- Closes the rear of a 52 mm robot joint drive, over its driver board.
- It seats on the bearing plate's flat rear face, 52 mm across. That face is the datum, heights run rearward, and x points from the axis to the socket.
- Board: 38 mm across, upper face at 5.1. Its switches, at x -15 to -4 and y ±9, must lose their heat through a soft pad 5 mm thick.
- Socket: centred at x 13.5, top at 10.6. On it sits a plug 10 mm along x and 16 mm across, which must come off with the drive closed.
- Three M2.5 tie screws on a 45 mm circle, at 60°, 180° and 300°, clamp the whole drive. Their threads begin 23 mm below the datum in one drive type and 31 mm in another. Screws come in 5 mm steps.
- 800 a year, indoors.

Heat decides the material: 6061-T6, turned, with the window and screw seats milled afterwards. The end wall is 1.5 mm thick and its inside lies at 9.5, 4.4 mm above the board. That squeezes the 5 mm pad by 0.6 mm and keeps it in contact.

The cap is 11 mm high and 52 mm across, with a 39 mm bore that clears the board by 0.5 mm all round. The socket stands higher than the inside of the end wall, so a 17 mm wide window opens there and runs out through the side. It leaves the plug 0.5 mm on each flank.

The thick rim carries the tie screws. Their seats lie at 5, so 35 mm screws get 7 mm of thread in the shorter drive, and 40 mm screws get 4 mm in the longer. The seats are slots open to the outside, because a closed counterbore would leave only 0.9 mm of wall and break out through the cap's chamfer. Towards the bore, each slot leaves a web only 0.4 mm thick at its thinnest. It carries no load and is held on all sides, but the last cut there must be light.

CAD program (FreeCAD, mm):

```python
"""Arm drive cap. z = 0 is the drive's output flange; the brief's datum, the bearing plate's rear face, lies at z = 45."""

import FreeCAD as App
import Part
from FreeCAD import Vector

Z = Vector(0, 0, 1)
FAR = 500  # a cut that goes through all
CLEARANCE = 2.9

NOSE = 8
BOARD_T = 1.6
CAP_T = 1.5
SOCKET_L = 14
PLUG_W = 10
SMALL_BOARD = 38

d = 52  # of the can
case = 14  # length of the reducer's case
stator = 38
stack = 12
count, tie_d, pcd = 3, 2.5, 45

front = NOSE + case
stack_from = front + 5.5
stack_to = stack_from + stack
back = stack_to + 3.5
board_z = stack_to + 9
length = stack_to + 16.5
socket_x = SMALL_BOARD / 2 - 5.5

r, room, rim, top = d / 2, stator / 2 + 0.5, back + 2, length


def half_section(*corners):
    """Corners (radius, z), to revolve about Z."""
    points = [Vector(x, 0, z) for x, z in corners]
    return Part.Face(Part.makePolygon(points + points[:1]))


cap = half_section(
    (room, rim), (r, rim), (r, top - 3), (r - 3, top), (0, top), (0, top - CAP_T), (room, top - CAP_T)
).revolve(Vector(0, 0, 0), Z, 360)

# From the cap through bearing plate and housing into the reducer.
grip = length - front - 6
seat = front + grip
x, w = pcd / 2, tie_d + 0.1
slot = Part.Wire([
    Part.Arc(Vector(x, w, seat), Vector(x - w, 0, seat), Vector(x, -w, seat)).toShape(),
    Part.makeLine(Vector(x, -w, seat), Vector(2 * x, -w, seat)),
    Part.makeLine(Vector(2 * x, -w, seat), Vector(2 * x, w, seat)),
    Part.makeLine(Vector(2 * x, w, seat), Vector(x, w, seat)),
])
pocket = Part.Face(slot).extrude(Z * (top - seat))
hole = Part.makeCylinder(CLEARANCE / 2, grip, Vector(x, 0, seat), -Z)
for k in range(count):
    angle = 180 / count + 360 * k / count
    cap = cap.cut(pocket.rotated(Vector(0, 0, 0), Z, angle))
    cap = cap.cut(hole.rotated(Vector(0, 0, 0), Z, angle))

start, half = socket_x - PLUG_W / 2 - 0.5, SOCKET_L / 2 + 1.5
floor = board_z + BOARD_T
panel = Part.makeBox(FAR - start, 2 * half, top - floor, Vector(start, -half, floor))
panel = panel.makeFillet(2.6, [e for e in panel.Edges if e.BoundBox.ZLength > 1])
cap = cap.cut(panel)

result = cap.removeSplitter()
Part.show(result)
```
